- Carries a toy drone's propeller and its drive gear; 400,000 a year.
- Datum: underside of the lower bush, heights along the axis.
- Two oiled bronze bushes, 2.03 mm bore: 0 to 1.5 mm and 6.0 to 7.5 mm. A closed floor lies under the lower one, at 0 mm. The shaft must stay clear of it, also when it sinks by its end float of 0.15 mm.
- Acetal gear between them, 1.95 mm bore, which drives the shaft.
- Nylon propeller hub from 8.5 to 13.3 mm, pressed on by a six-sided bore, 1.92 mm across flats. A key in it, from 12.2 mm up, lies 0.72 mm off the axis. A 1.2 mm screw crosses the axis at 11.1 mm, driven from the key's side.
- Nothing may stand above 13.3 mm, where a flat bar covers the hub.
- Up to 16,000 rpm, 1.15 mN m, 0.19 N of lift, and knocks on the propeller when the craft crashes.

The bushes and both press fits want one plain diameter, so this is a 2 mm pin cut from bright drawn stainless wire on a cold header, 13 mm long. The drawn surface runs in the bushes with 0.03 mm of play. Both ends are pointed by 0.2 mm to start the gear and the hub.

A flat is ground over the top 1.1 mm, 0.7 mm from the axis. It clocks the hub as it is pressed on and helps to drive it. The cross hole is 1.3 mm, square to the flat, so the 1.2 mm screw passes through as a pin and the hub can't fly off. Drilling comes after grinding, with the flat as its rest, which keeps the two in line.

The hole leaves only 0.35 mm of steel on each side. That is ample for 1.15 mN m, but it is where a hard crash would bend the shaft.

The part in FreeCAD (millimetres):

```python
"""Rotor shaft, z up along its axis. The brief's datum, the underside of the lower bush, lies at z = 7.1."""

import FreeCAD as App
import Part
from FreeCAD import Vector

SHAFT_R, SHAFT_Z, FLAT, FLAT_Z, CROSS_HOLE = 1, 7.4, 0.7, 19.3, 1.3
BAR_Z = 20.4
HUB_SCREW_Z = 18.2


def turned(*profile):
    """A solid about z, from (radius, height) corners."""
    points = [Vector(r, 0, z) for r, z in profile]
    face = Part.Face(Part.makePolygon(points + points[:1]))
    return face.revolve(Vector(0, 0, 0), Vector(0, 0, 1), 360)


shaft = turned((0, SHAFT_Z), (SHAFT_R - 0.2, SHAFT_Z), (SHAFT_R, SHAFT_Z + 0.3), (SHAFT_R, BAR_Z - 0.3), (SHAFT_R - 0.2, BAR_Z), (0, BAR_Z))
# A flat that clocks, drives and seats the hub, and the hole for its screw
shaft = shaft.cut(Part.makeBox(2 * SHAFT_R, 2 * SHAFT_R - FLAT, BAR_Z - FLAT_Z, Vector(-SHAFT_R, FLAT, FLAT_Z)))
shaft = shaft.cut(Part.makeCylinder(CROSS_HOLE / 2, 4 * SHAFT_R, Vector(0, -2 * SHAFT_R, HUB_SCREW_Z), Vector(0, 1, 0)))

result = shaft
Part.show(result)
```
